A bench press for garments stands on a steel beam. This foot carries the beam's front end and spreads the load sideways. Datum: the middle of the beam's end face, at the foot's underside.

- The end face is flat, 112 mm wide at the bottom and 60 mm high, with two M8 threads, 10 mm deep, 41 mm either side of centre and 29 mm up.
- Two round rubber pads, 14 mm across and 4 mm thick, go under the foot. They must stand at least 180 mm to each side and 110 mm ahead of the face.
- One countersunk M10 bolt on the centre line holds the press to the bench. It is driven from above, ahead of the beam.
- Up to 600 N may rest on either pad.
- A table hangs 85 mm above the underside.
- Indoor use, visible part. 400 a year.

The pads lie far out to both sides and ahead, so the foot is a V with two legs and a flat web between them for the bench bolt. At 400 a year this suits a sand casting in A356, powder-coated.

The cast sides have 4° of draft or more. The legs are 18 mm wide at the base and fall from 56 mm high at the beam to 25 mm near the tips. With 600 N on one pad, 189 mm from the root, the bending is 113 Nm. The root section, about 14 x 56 mm, then sees some 15 MPa. The base width also holds the 14 mm pads, 196 mm out and 125 mm ahead.

The back is cast with stock, 6 mm at the base and 2 mm at the top because of the draft, and milled flat, so that it seats squarely on the beam. The M8 screws pass through 14 mm of metal, with 17 mm spot faces for their heads. The web is 12 mm thick and has a 10.5 mm hole, countersunk to 20 mm, 29 mm ahead of the beam. On the pads, the web stands 4 mm above the bench. With nothing in that gap, the legs would take the bolt's pull. Tightened to only 10 Nm, the bolt pulls with some 5 kN. That would put about 2 kN on each pad, against the 600 N allowed, and some 50 MPa in the roots. So a zinc-plated steel washer, 4 mm thick and 25 mm across with a 10.5 mm hole, is glued under the web round the bolt hole, where it can't be left out. It is as thick as the pads, and the bolt's pull goes straight through it into the bench.

The model, in FreeCAD:

```python
"""Front foot."""

from math import radians, sin, tan

import FreeCAD as App
import Part
from FreeCAD import Vector

SIDES = (-1, 1)
CLEAR = {3: 3.4, 4: 4.5, 6: 6.6, 8: 9, 10: 10.5}  # clearance holes, by thread
FOOT_H, FOOT_DRAFT, FOOT_TIP_LEAN, FOOT_STOCK = 56, 4, 12, 6
FOOT_SCREW_X, FOOT_SCREW_Z, FOOT_SEAT, FOOT_BORE = 41, 29, 14, 17
FRONT_PLAN = [(56, -15, 4), (214, -126, 0), (203, -141, 0), (27, -17, 6)]  # x, y, corner radius
FRONT_TIP_H = 25
WEB_W, WEB_FRONT, WEB_T, BOLT_Y, BOLT_D, BOLT_SINK = 136, -43, 12, -29, 10.5, 20


def mirrored(half):
    """The corners of a whole outline, from those of its right half."""
    return [(-x, *rest) for x, *rest in half] + half[::-1]


END_SCREWS = [(s * FOOT_SCREW_X, FOOT_SCREW_Z) for s in SIDES]


def outline(corners, inset, z):
    """A closed wire at height z, inset from anticlockwise corners (x, y, radius); only inside corners are rounded."""
    points = [Vector(x, y, z) for x, y, _ in corners]
    turns = []
    for i, (point, corner) in enumerate(zip(points, corners)):
        back = (points[i - 1] - point).normalize()
        ahead = (points[(i + 1) % len(points)] - point).normalize()
        n1, n2 = Vector(back.y, -back.x, 0), Vector(-ahead.y, ahead.x, 0)
        p = point + (n1 + n2) * (inset / (1 + n1.dot(n2)))
        if corner[2]:
            radius = corner[2] + inset
            half_angle = back.getAngle(ahead) / 2
            reach = radius / tan(half_angle)
            middle = p + (back + ahead).normalize() * (radius / sin(half_angle) - radius)
            turns.append([p + back * reach, middle, p + ahead * reach])
        else:
            turns.append([p])

    edges = []
    for last, turn in zip(turns[-1:] + turns[:-1], turns):
        edges.append(Part.LineSegment(last[-1], turn[0]).toShape())
        if len(turn) > 1:
            edges.append(Part.Arc(*turn).toShape())
    return Part.Wire(edges)


def drafted(corners, height):
    """A solid that stands on z = 0 and narrows upwards by the draft."""
    top = outline(corners, height * tan(radians(FOOT_DRAFT)), height)
    return Part.makeLoft([outline(corners, 0, 0), top], True, True)


def foot_casting(plan, tip_height):
    """A foot as cast: its seat is the plane y = 0, with stock behind it."""
    heel_x, near, far = plan[0][0], Vector(*plan[1][:2], 0), Vector(*plan[2][:2], 0)
    corners = mirrored([(heel_x, FOOT_STOCK, 0), *plan])

    side = mirrored([(near.x + 1, 0), (near.x + 1, tip_height), (heel_x, FOOT_H)])
    points = [Vector(x, -near.x, z) for x, z in side]
    profile = Part.Face(Part.makePolygon(points + points[:1])).extrude(Vector(0, 2 * near.x, 0))
    foot = drafted(corners, FOOT_H).common(profile)

    along = (near - far).normalize()
    inward = Vector(-along.y, along.x, -tan(radians(FOOT_TIP_LEAN)))
    for s in SIDES:  # the tips slope
        x_dir = Vector(s * along.x, along.y, 0)
        normal = Vector(s * inward.x, inward.y, inward.z)
        tip = Part.makeBox(100, 100, 20, Vector(-50, -50, -20))
        tip.Placement = App.Placement(
            Vector(s * (near.x + inward.x), near.y + inward.y, 0),
            App.Rotation(x_dir, normal.cross(x_dir), normal, "ZXY"),
        )
        foot = foot.cut(tip)
    return foot


def front_foot_casting():
    web = drafted(
        mirrored([(FRONT_PLAN[3][0], -FOOT_SEAT / 2, 0), (WEB_W / 2 + 8, WEB_FRONT, 0)]),
        WEB_T,
    )
    casting = foot_casting(FRONT_PLAN, FRONT_TIP_H).fuse(web).removeSplitter()
    inner_edges = [
        e
        for e in casting.Edges
        if abs(e.CenterOfMass.z - WEB_T) < 0.1 and WEB_FRONT + 2 < e.CenterOfMass.y < 0
    ]
    return casting.makeFillet(3, inner_edges)


def machined_foot(casting):
    forward = Vector(0, -1, 0)
    foot = casting.cut(Part.makeBox(500, 2 * FOOT_STOCK, 500, Vector(-250, 0, -250)))
    for x, z in END_SCREWS:
        screw = Part.makeCylinder(CLEAR[8] / 2, FOOT_SEAT, Vector(x, 0, z), forward)
        bore = Part.makeCylinder(FOOT_BORE / 2, -WEB_FRONT, Vector(x, -FOOT_SEAT, z), forward)
        foot = foot.cut(screw).cut(bore)
    return foot


# for the bolt that holds the press to the bench, with a 4 mm washer glued under the web
bolt_top, down = Vector(0, BOLT_Y, WEB_T), Vector(0, 0, -1)
bolt_hole = Part.makeCylinder(BOLT_D / 2, WEB_T, bolt_top, down)
bolt_sink = Part.makeCone(BOLT_SINK / 2, 0, BOLT_SINK / 2, bolt_top, down)

result = machined_foot(front_foot_casting()).cut(bolt_hole).cut(bolt_sink).removeSplitter()
Part.show(result)
```
